- Covers the front face of a tracked robot's hull and backs up its bumper rod when the robot pushes against doors and seats.
- Positions: x from the robot's middle toward its left, z from the ground.
- Hull face: flat, 180 wide, from z 78 to 132 with the deck's edge. M4 threads at (-63, 108), (-42, 104), (5, 104), (27, 108), (62, 108), (-42, 88) and (5, 88).
- Bumper: a 6 mm steel rod whose axis lies 13 mm ahead of the hull face. It comes down at x = ±84 and crosses at z 84.
- A tow bar, 80 x 12, is bolted on over the panel, centred at (0, 118), by two M6 screws at x = ±34.
- The robot weighs about 44 kg and drives at 1 m/s, outdoors.
- 40 a year.

The rod's back lies 10 mm ahead of the hull, so the panel has to reach almost that far wherever the rod runs, and nowhere else. I make it a shallow tray: a 2 mm web against the hull and a rim 9.7 high, 4 mm wide and 7 along the bottom. That leaves 0.3 mm to the rod, so the two don't rattle, and a bump closes the gap before the rod bends far.

Outside it is 172 x 52 mm. The side rims lie from x = 82 to 86, square behind the rod's legs. The lower rim ends at z 86, 2 mm above the crossing run's axis. At 4 mm wide it would end 1 mm below the axis. The gap there would be 0.47 mm, not 0.3, and the edge would meet the rod on a 19 degree slope, which turns a third of the push upward. Friction of about 0.2 doesn't hold that, so a hard bump could drive the rod up over the edge and into the tray. The 7.6 mm heads of the two screws at z 88 reach down to z 84.2, so 9 mm round pockets in this rim let them down to the web.

The tow bar sits on the web inside the tray. Its bolts squeeze 2 mm of metal flat against the hull, so towing does not bend the panel.

At 40 a year it is milled from 6061 plate and anodised. The tray's inner corners have a 5 mm radius for the cutter.

CAD program (CadQuery, mm):

```python
"""Nose panel. Its x and y are the hull's x and z."""

import cadquery as cq

HULL_Y = 308
NOSE_Z = 78
RIM_Z = 127
GASKET_T = 1
DECK_T = 4
DECK_Z = RIM_Z + GASKET_T + DECK_T
NOSE_SCREWS = [(-63, 108), (-42, 104), (5, 104), (27, 108), (62, 108), (-42, 88), (5, 88)]
TOW_BOLTS = [(-34, 118), (34, 118)]
GUARD_Y = -321
GUARD_D = 6
CLEAR = {2: 2.4, 2.5: 2.9, 3: 3.4, 4: 4.5, 5: 5.5, 6: 6.6, 8: 9}


def oblong(w, h, r, length, at):
    """A block with rounded upright edges, standing on the point at."""
    return cq.Workplane("XY", origin=at).rect(w, h).extrude(length).edges("|Z").fillet(r)


def drilled(points, d, z, depth):
    """Cutters for holes that start at height z and go up."""
    return cq.Workplane("XY", origin=(0, 0, z)).pushPoints(points).circle(d / 2).extrude(depth)


middle = (NOSE_Z + DECK_Z) / 2

result = (
    oblong(172, 52, 4, -GUARD_Y - HULL_Y - GUARD_D / 2 - 0.3, (0, middle, 0))  # its rim backs the guard
    .cut(oblong(164, 41, 5, 10, (0, middle + 1.5, 2)))  # the lower rim reaches above the guard's axis
    .cut(drilled(NOSE_SCREWS[-2:], 9, 2, 8))  # room in that rim for the lower screws' heads
    .cut(drilled(NOSE_SCREWS, CLEAR[4], 0, 2))
    .cut(drilled(TOW_BOLTS, CLEAR[6], 0, 2))
)
```
